A robotic mower of 8.6 kg is driven over wet grass by two of these wheels, so 60,000 are needed a year. The wheel's axis stands 102 mm above the ground. It sits on a 14 mm shaft with two flats 12 mm apart, between a 21 mm collar and a 20 mm washer under an M10 nut. With zero at the middle of the tread and outboard positive, the collar's face is at -16 mm and the flats end at +8.9 mm. The motor passes up to 4.5 N m. A trim cover, 160 mm across, enters from outboard, stands on a face at 0 and grips at -3.8 mm with six hooks, 12 mm wide, that spring inward. The wheel may reach 25 mm to either side of zero, but inboard only 18 mm within a 47 mm radius.

Grip and torque decide this wheel. Glass-filled polypropylene is stiff, resists water and moulds in one piece with its tread.

Two rows of 24 lugs stand 8.5 mm high on a 44 mm tread. The rows are staggered, so one lug or another is always biting, and the mould parts between them.

The hub is 25.3 mm long. It ends 0.4 mm beyond the shaft's flats, so the nut clamps the hub and not the shaft's shoulder. At 4.5 N m each flat carries 4500 / (2 × 2.4) = 940 N on half its width, a mean of 11 MPa.

A 3.8 mm web joins hub and rim. Twelve ribs stiffen it on the inboard side and run on into the hollow rim, which keeps the walls near 4 mm instead of a thick ring that would sink. Six slots, 12.6 mm wide, at the web's edge let the cover's hooks through, and the ribs are turned to miss them.

The model, in build123d:

```python
"""Rear wheel."""

import math
from build123d import *

def oblong(x0, x1, y0, y1, radius=0):
    return [(x0, y0, radius), (x1, y0, radius), (x1, y1, radius), (x0, y1, radius)]


def centred(length, width, radius=0, at=(0, 0)):
    return oblong(at[0] - length / 2, at[0] + length / 2, at[1] - width / 2, at[1] + width / 2, radius)


LEAST_DRAFT = 0.6
THIN_COVE = 1.2
WHEEL_R = 102
TREAD_R = 93.5
TREAD_W = 44
LUGS, LUG_ROOT, LUG_TIP = 24, 5.6, 2.8
WHEEL_COVER_R = 80
HUB_R, HUB_IN, HUB_OUT, WHEEL_RIBS = 10.6, -16, 9.3, 12
SHAFT_D, SHAFT_FLATS = 14, 12
WEB_T = 3.8
HOOKS = 6
HOOK_W = 12


def slope(degrees):
    return math.tan(math.radians(degrees))


def outline(corners, inset=0):
    """A flat face through corners (x, y) or (x, y, radius), moved inward by inset."""
    points = [Vector(c[0], c[1]) for c in corners]
    radii = [c[2] if len(c) > 2 else 0 for c in corners]
    if sum(a.cross(b).Z for a, b in zip(points, points[1:] + points[:1])) < 0:
        points, radii = points[::-1], radii[::-1]
    spans = []
    for before, here, after, radius in zip(points[-1:] + points, points, points[1:] + points[:1], radii):
        a, b = (here - before).normalized(), (after - here).normalized()
        turn = math.atan2(a.cross(b).Z, a.dot(b))
        here = here + Vector(-a.Y - b.Y, a.X + b.X) * (inset / (1 + a.dot(b)))
        radius = max(radius - math.copysign(1, turn) * inset, 0.3) if radius else 0
        reach, bulge = radius * abs(math.tan(turn / 2)), radius * (1 / math.cos(turn / 2) - 1)
        spans.append((here - a * reach, here + (b - a).normalized() * bulge if radius else None, here + b * reach))
    edges = []
    for (start, middle, end), following in zip(spans, spans[1:] + spans[:1]):
        edges += [Edge.make_three_point_arc(start, middle, end)] if middle is not None else []
        edges.append(Edge.make_line(end, following[0]))
    return Face(Wire(edges))


def prism(corners, start, end, draft=0, plane=Plane.XY, inset=0):
    """The outline at height start over the plane, drawn to height end and narrowing on the way by the draft."""
    base = plane.offset(start) * outline(corners, inset)
    if not draft:
        return Solid.extrude(base, plane.z_dir * (end - start))
    return Solid.make_loft([base.outer_wire(), (plane.offset(end) * outline(corners, inset + abs(end - start) * slope(draft))).outer_wire()], ruled=True)


def section(corners):
    """A sketch of corners (radius, height) or (radius, height, corner radius), to revolve about z."""
    return Plane.XZ * outline(corners)


def peg(at, d, start, end, draft=0, plane=Plane.XY):
    """A round peg, d across at height start and narrowing toward height end."""
    seat = Plane(plane.from_local_coords((*at, start)), plane.x_dir, plane.z_dir * math.copysign(1, end - start))
    length = abs(end - start)
    return Solid.make_cone(d / 2, d / 2 - length * slope(draft), length, seat) if draft else Solid.make_cylinder(d / 2, length, seat)


def flatted(d, across, start, end, draft=0):
    """A round with two flats."""
    return peg((0, 0), d, start, end, draft) & prism(centred(across, 2 * d), start, end, draft)


half, bore = TREAD_W / 2, WHEEL_COVER_R + 0.2
lug = [(TREAD_R - 2, -LUG_ROOT / 2, 0), (WHEEL_R, -LUG_TIP / 2, 0.8), (WHEEL_R, LUG_TIP / 2, 0.8), (TREAD_R - 2, LUG_ROOT / 2, 0)]
with BuildPart() as wheel:
    hub = [(0, HUB_OUT), (0, HUB_IN), (HUB_R, HUB_IN), (HUB_R + 0.3, -WEB_T, 1)]
    channel = [(bore + 3.5, -WEB_T, 1.5), (bore + 4, half - 3.6, 1.5), (TREAD_R - 4.3, half - 3.6, 1.5), (TREAD_R - 3.6, -half)]
    tread = [(TREAD_R - 0.4, -half), (TREAD_R, 0), (TREAD_R - 0.4, half, 1.5), (bore + 0.9, half), (bore + 0.3, half - 0.8), (bore, 0, THIN_COVE)]
    revolve(section([*hub, *channel, *tread, (HUB_R + 0.2, 0, 1), (HUB_R, HUB_OUT)]))
    with PolarLocations(0, LUGS):
        add(prism(lug, 0, half - 1.6, LEAST_DRAFT))
    with PolarLocations(0, LUGS, 180 / LUGS):
        add(prism(lug, 0, 1.6 - half, LEAST_DRAFT))
    with PolarLocations(0, WHEEL_RIBS, 180 / WHEEL_RIBS + 90 / LUGS):  # clear of the hooks, and between the lugs
        add(prism(oblong(HUB_R - 1, TREAD_R - 2, -1.3, 1.3), half - 3, -14, LEAST_DRAFT).cut(peg((0, 0), 2 * bore + 4, -WEB_T / 2, half)))
    with PolarLocations(0, HOOKS):
        add(prism(oblong(bore - 4.6, bore + 1, -HOOK_W / 2 - 0.3, HOOK_W / 2 + 0.3), THIN_COVE, -WEB_T) & peg((0, 0), 2 * bore, THIN_COVE, -WEB_T), mode=Mode.SUBTRACT)  # slots for the cover's hooks
    add([flatted(SHAFT_D + 0.1, SHAFT_FLATS + 0.1, HUB_IN, HUB_OUT), peg((0, 0), SHAFT_D + 1.4, HUB_IN, HUB_IN + 1.5, 45)], mode=Mode.SUBTRACT)

result = wheel.part
```
